We need 4,000 outer rotors a year for a trochoid oil pump. Each turns freely in a cast-iron pocket 27 mm across and 15 mm deep, whose bottom corner keeps a small tool radius. A four-lobed inner rotor drives it from an axis 1.8 mm aside; that rotor's profile is generated by five circles of 5 mm radius centred on a 13.2 mm radius, less 0.05 mm for play, and its tips reach 9.95 mm from its own axis. End play must be 0.02 to 0.05 mm and play at the rim about 0.1 mm. The oil, at up to 0.5 MPa and 80 °C, is the only lubricant, and the inner rotor turns at up to 1,800 rpm.

The inner profile settles the five lobes: round, 5 mm in radius, on the 13.2 mm circle. What remains free is the ring behind them. The inner tips reach 1.8 + 9.95 = 11.75 mm from this rotor's axis, so a 12 mm root radius clears them by 0.25 mm. With a 26.9 mm rim that leaves 1.45 mm of wall; 0.5 MPa all round would stress it by only 0.5 × 12 / 1.45 = 4 MPa.

The ring is turned from 42CrMo4 bar, because pressed powder isn't available, and the opening is milled. Root corners of 2.6 mm radius let a cutter of up to 5 mm follow them. Nitriding gives a hard running surface; rim and faces are then ground, to 14.96 mm wide. Chamfers of 0.3 mm keep the rim out of the pocket's corner.

The model, in build123d:

```python
"""Outer rotor."""

from build123d import *

LOBES = 5
LOBE_CIRCLE_R = 13.2
TOOTH_R = 5
ROOT_R, ROOT_CORNER_R = 12, 2.6
POCKET_D = 27
POCKET_DEPTH = 15
RIM_PLAY = 0.1
END_PLAY = 0.04
RIM_CHAMFER = 0.3
ROTOR_D, ROTOR_W = POCKET_D - RIM_PLAY, POCKET_DEPTH - END_PLAY
UP = (Align.CENTER, Align.CENTER, Align.MIN)


def outer_teeth():
    """The outer rotor's opening: a round lobe points in from +y."""
    with BuildSketch() as opening:
        Circle(ROOT_R)
        with PolarLocations(LOBE_CIRCLE_R, LOBES, start_angle=90):
            Circle(TOOTH_R, mode=Mode.SUBTRACT)
        fillet(opening.vertices(), ROOT_CORNER_R)
    return opening.sketch


with BuildPart() as rotor:
    Cylinder(ROTOR_D / 2, ROTOR_W, align=UP)
    chamfer(rotor.edges().filter_by(GeomType.CIRCLE), RIM_CHAMFER)
    with BuildSketch():
        add(outer_teeth())
    extrude(amount=ROTOR_W, mode=Mode.SUBTRACT)

result = rotor.part
```
